A 250 kg laboratory machine rolls on castors but must stand still and level in use. Design the foot that takes the load at each front corner.

Heights are from the floor. A fixed M12 stud hangs from a steel rail whose underside is at 57.5 mm; the stud ends at 17 mm. An M12 lock nut, 18 mm across flats and 6 mm high, goes on the same stud above the foot. In use the foot stands on the floor. For rolling it must rise at least 15 mm and stay up. Keep within 19 mm of the stud's axis, so that nothing sticks out past the plinth. The plinth's skirt is cut away only at the outer corner, where a bar in the foot can swing through about 165°.

Take 1.2 kN straight down on one foot. The floor is vinyl, mopped daily, with occasional solvent drips. It is adjusted by someone kneeling. We need 1,000 a year.

The foot has to carry 1.2 kN, climb its own stud and survive mopping. A plain round body does all three, so it is turned from 303 stainless bar, which cuts freely, and is then passivated.

It is 30 mm across and 34 mm high. The M12 thread runs right through. Standing, it grips 17 mm of stud. Screwed up by 17 mm, the stud's end comes level with the sole, and the top reaches 51 mm. The 6 mm nut then still fits under the rail, with 0.5 mm to spare.

The sole is a ring from 14 to 24 mm across, inside a 3 mm chamfer. It presses the vinyl with 1,200 / 298 mm² = 4 MPa. A round body gives a spanner no grip, so four blind holes, each 4 mm across and 6 mm deep, take a bar. They sit 26 mm up, where a kneeling person can reach them, a quarter turn apart. One hole would not be enough: in less than half a turn, which lifts the corner by under 0.9 mm, the bar would meet the skirt, with the next grip out of reach. With four, a swing of 90° out of the 165° brings the next hole to where the last one was.

CAD program (build123d, mm):

```python
"""Foot."""

from build123d import *

X = Vector(1, 0, 0)
Y = Vector(0, 1, 0)
Z = Vector(0, 0, 1)
UP = (Align.CENTER, Align.CENTER, Align.MIN)
FOOT_D = 30
FOOT_H = 34


def aim(at, way=Z):
    """The place at a point whose z axis points along way."""
    return Plane(tuple(at), z_dir=way).location


def pegs(points, way, d, length, mode=Mode.ADD):
    """Cylinders that start at the points and run along way."""
    with Locations(*[aim(p, way) for p in points]):
        Cylinder(d / 2, length, align=UP, mode=mode)


def bores(points, way, d, depth):
    pegs(points, way, d, depth, Mode.SUBTRACT)


def turned(profile, arc=360, mode=Mode.ADD):
    """A profile of (radius, height) revolved about z."""
    with BuildSketch(Plane.XZ) as sketch:
        with BuildLine():
            Polyline(*profile, close=True)
        make_face()
    revolve(sketch.sketch, Axis.Z, arc, mode=mode)


FOOT_PROFILE = [(7, 0), (FOOT_D / 2 - 3, 0), (FOOT_D / 2, 3), (FOOT_D / 2, FOOT_H - 2), (FOOT_D / 2 - 2, FOOT_H), (6, FOOT_H), (6, 1)]
TOMMY = (4, 6, FOOT_H - 8)  # each hole for a tommy bar: across, deep, height

with BuildPart() as foot:
    turned(FOOT_PROFILE)
    for way in (X, Y, -X, -Y):  # the next hole is in reach before the bar meets the skirt
        bores([way * (FOOT_D / 2) + Z * TOMMY[2]], -way, *TOMMY[:2])

result = foot.part
```
